Where a robot's cable harness branches off to its first two motors, the branch has to be held down on the turret. The cables lie in a split rubber block, 28.3 mm square and 30 mm long between two lips. The lips stand 2 mm proud at the sides and top, and are meant to hook over the edges of whatever holds the block.

The seat is a flat pad on an iron casting, 100 mm by 34, with two M6 threads 78 mm apart. The block sits midway between them, with the cables running across the line of the threads. It should be squeezed by about 0.15 mm a side, so that the cables can't creep.

The only loads are the weight of the cables and their tugging as the robot moves. Dealers take the clamp off to change a cable, and may do so with bare hands. Dust and splashes get everywhere here. 3,000 a year.

A strap bent into a hat does the whole job in one piece. I make it from 2 mm DC01 sheet, laser-cut and formed over a mandrel, which needs no press tool at this volume.

The opening is 28 mm wide and 28 high, so the 28.3 mm block is squeezed as asked once the screws are down. The strap is 30 mm wide, exactly the space between the block's lips, and they keep it from sliding along the cables.

Two flat feet bring the length to 96 mm, inside the pad's 100. Each has a 6.6 mm hole, 39 mm from the middle, which leaves room for the screw's head beside the upright wall. Bends are 2 mm inside and 4 outside, gentle enough for soft sheet not to crack.

The blank is tumbled to take the edges off, for the sake of hands and cables, and painted against rust.

The part in FreeCAD (millimetres):

```python
"""Branch clamp."""

import math
import FreeCAD as App
import Part
from FreeCAD import Vector


def both_sides(half):
    """An outline from its one half, mirrored in the first coordinate."""
    return half + [(-p[0],) + p[1:] for p in reversed(half)]


CLEARANCE = {4: 4.5, 6: 6.6, 8: 9, 10: 11, 12: 13.5, 16: 17.5, 20: 24}
CLAMP_GAPS = {"Conduit": 40, "Axis": 42, "Trunk": 36, "Branch": 28}
CLAMP_T, CLAMP_WIDTH, CLAMP_LENGTH = 2, 30, 96
CLAMP_SCREWS = [(-39, 0), (39, 0)]


def fillet_points(points):
    """For each corner (u, v, radius): the corner itself, or the start, middle and end of its arc."""
    out = []
    for before, here, after in zip(points[-1:] + points[:-1], points, points[1:] + points[:1]):
        corner, radius = Vector(here[0], 0, here[1]), here[2] if len(here) > 2 else 0
        if not radius:
            out.append([corner])
            continue
        a = (Vector(before[0], 0, before[1]) - corner).normalize()
        b = (Vector(after[0], 0, after[1]) - corner).normalize()
        half = math.acos(a.dot(b)) / 2
        middle = (a + b).normalize()
        out.append([corner + a * (radius / math.tan(half)), corner + middle * (radius / math.sin(half) - radius), corner + b * (radius / math.tan(half))])
    return out


def outline(points):
    """A face in the XZ plane through the points, with their corner radii."""
    bends = fillet_points(points)
    edges = []
    for here, after in zip(bends, bends[1:] + bends[:1]):
        if len(here) == 3:
            edges.append(Part.Arc(*here).toShape())
        edges.append(Part.LineSegment(here[-1], after[0]).toShape())
    return Part.Face(Part.Wire(edges))


def holes(shape, points, d, start, end):
    return shape.cut([Part.makeCylinder(d / 2, end - start, Vector(x, y, start)) for x, y in points])


gap = CLAMP_GAPS["Branch"]

t, inner, half = CLAMP_T, gap / 2, CLAMP_LENGTH / 2
under, over = [(inner, gap, t), (inner, 0, 2 * t), (half, 0)], [(half, t), (inner + t, t, t), (inner + t, gap + t, 2 * t)]
profile = outline(both_sides(under + over))
clamp = profile.translated(Vector(0, -CLAMP_WIDTH / 2, 0)).extrude(Vector(0, CLAMP_WIDTH, 0))
clamp = holes(clamp, CLAMP_SCREWS, CLEARANCE[6], 0, t)

result = clamp
Part.show(result)
```
